This piece joins a prosthetic foot to the shin's coupling and lets the fitter tilt the foot by 7 degrees every way. Heights count upward from the coupling's dome centre. The foot's flat top lies at 5 mm, and two M8 bolts rise 9 mm out of it, 11 mm before and behind the axis. Above sits the adult receiver, with a spherical seat of 25 mm radius and 33 mm outer diameter. Its four M8 set screws press at 29 mm height on flanks that lean 14 degrees, on a pyramid 17 mm across at its top, at 35 mm. The worst load is 2,490 N upward, 102 mm ahead of the axis, and ordinary steps repeat for years in sweat and damp. We need 400 a year.

The forefoot load makes 2,490 × 0.102 = 254 N m. The receiver can slide on the dome, so the set screws hold this with about 254 / 0.029 = 8.8 kN on the flanks, which bends the pyramid's narrow root, 11.2 mm square. That root settles the material: titanium grade 5, with a yield of 880 MPa and no rust.

The round body and dome are turned, then the four flanks are milled from a 20 mm post. The flanks widen upward, so the inclined set screws pull the receiver down onto the dome. A 1 mm radius where each flank meets the dome eases the notch.

The body is 40 mm across, which gives the foot a broad seat round both bolts. The threads are 11 mm deep for 9 mm of bolt. Their drilled holes stop 13 mm in and leave about 2 mm of metal under the dome. Fatigue at the root has little margin and must be tested.

The model, in FreeCAD:

```python
"""Foot adapter."""

import math

import FreeCAD as App
import Part
from FreeCAD import Vector

LEAD = 0.4  # lead-in chamfer
DOME_R = 25
PYRAMID_NECK, PYRAMID_TOP, PYRAMID_W, PYRAMID_FLANK, PYRAMID_ROUND = 23.3, 35, 17, 14, 20
PYRAMID_ROOT = 1  # radius between each flank and the dome
LEAF_TOP = 44
LEAF_T = 3
KEEL_TOP = 68
HEEL_T = 4
HEEL_Z = LEAF_TOP - LEAF_T - HEEL_T
ADAPTER_D, ADAPTER_Z, FOOT_BOLT_X, FOOT_BOLT_L = 40, 5, 11, 40


def revolve(face):
    """The solid of a half section turned about Z."""
    return face.revolve(Vector(0, 0, 0), Vector(0, 0, 1), 360)


def half_section(*points):
    """The outline, as radius and height, of a piece that is revolved about Z."""
    corners = [Vector(r, 0, z) for r, z in points]
    return Part.Face(Part.makePolygon(corners + corners[:1]))


def post_section(low):
    """The round post that the pyramid's flanks are cut from."""
    return half_section((0, low), (PYRAMID_ROUND / 2, low), (PYRAMID_ROUND / 2, PYRAMID_TOP - 1), (PYRAMID_ROUND / 2 - 1, PYRAMID_TOP), (0, PYRAMID_TOP))


def square(width, z):
    """Square wire about Z at that height."""
    h = width / 2
    return Part.makePolygon([Vector(x, y, z) for x, y in ((-h, -h), (h, -h), (h, h), (-h, h), (-h, -h))])


def pyramid():
    """The four-sided pyramid, about its dome's centre. Its root runs out on the dome's flat top."""
    low, high, flat = PYRAMID_NECK - 1, PYRAMID_NECK + PYRAMID_ROOT, math.sqrt(DOME_R ** 2 - PYRAMID_NECK ** 2)
    low_w = PYRAMID_W - 2 * (PYRAMID_TOP - low) * math.tan(math.radians(PYRAMID_FLANK))
    body = Part.makeLoft([square(PYRAMID_W, PYRAMID_TOP), square(low_w, low)], True)
    plate = Part.makeBox(DOME_R, DOME_R, PYRAMID_NECK - low, Vector(-DOME_R / 2, -DOME_R / 2, low))
    body = body.fuse(plate).removeSplitter()
    root = []
    for edge in body.Edges:
        c = edge.CenterOfMass
        if abs(c.z - PYRAMID_NECK) < 1e-3 and math.hypot(c.x, c.y) < PYRAMID_W / 2:
            root.append(edge)
    body = body.makeFillet(PYRAMID_ROOT, root)
    body = body.common(revolve(post_section(low)))
    return body.cut(revolve(half_section((flat, low), (DOME_R, low), (DOME_R, high), (flat, high))))


FOOT_BOLTS = [(-FOOT_BOLT_X, 0), (FOOT_BOLT_X, 0)]
ADAPTER_EDGE = math.sqrt(DOME_R ** 2 - (ADAPTER_D / 2) ** 2)
FOOT_THREAD_L = HEEL_Z + FOOT_BOLT_L - KEEL_TOP + 2


def adapter_section():
    """Half section of the round base and its dome, up to the pyramid's neck."""
    neck = math.sqrt(DOME_R ** 2 - PYRAMID_NECK ** 2)
    outline = Part.makePolygon([
        Vector(neck, 0, PYRAMID_NECK),
        Vector(0, 0, PYRAMID_NECK),
        Vector(0, 0, ADAPTER_Z),
        Vector(ADAPTER_D / 2 - LEAD, 0, ADAPTER_Z),
        Vector(ADAPTER_D / 2, 0, ADAPTER_Z + LEAD),
        Vector(ADAPTER_D / 2, 0, ADAPTER_EDGE),
    ])
    middle = (math.atan2(ADAPTER_EDGE, ADAPTER_D / 2) + math.atan2(PYRAMID_NECK, neck)) / 2
    arc = Part.Arc(
        Vector(ADAPTER_D / 2, 0, ADAPTER_EDGE),
        Vector(DOME_R * math.cos(middle), 0, DOME_R * math.sin(middle)),
        Vector(neck, 0, PYRAMID_NECK),
    ).toShape()
    return Part.Face(Part.Wire([outline, arc]))


adapter = revolve(adapter_section()).fuse(pyramid()).removeSplitter()
for x, y in FOOT_BOLTS:
    base = Vector(x, y, ADAPTER_Z)
    adapter = adapter.cut(Part.makeCylinder(8 / 2, FOOT_THREAD_L, base))
    adapter = adapter.cut(Part.makeCylinder(6.8 / 2, FOOT_THREAD_L + 2, base))

result = adapter.removeSplitter()
Part.show(result)
```
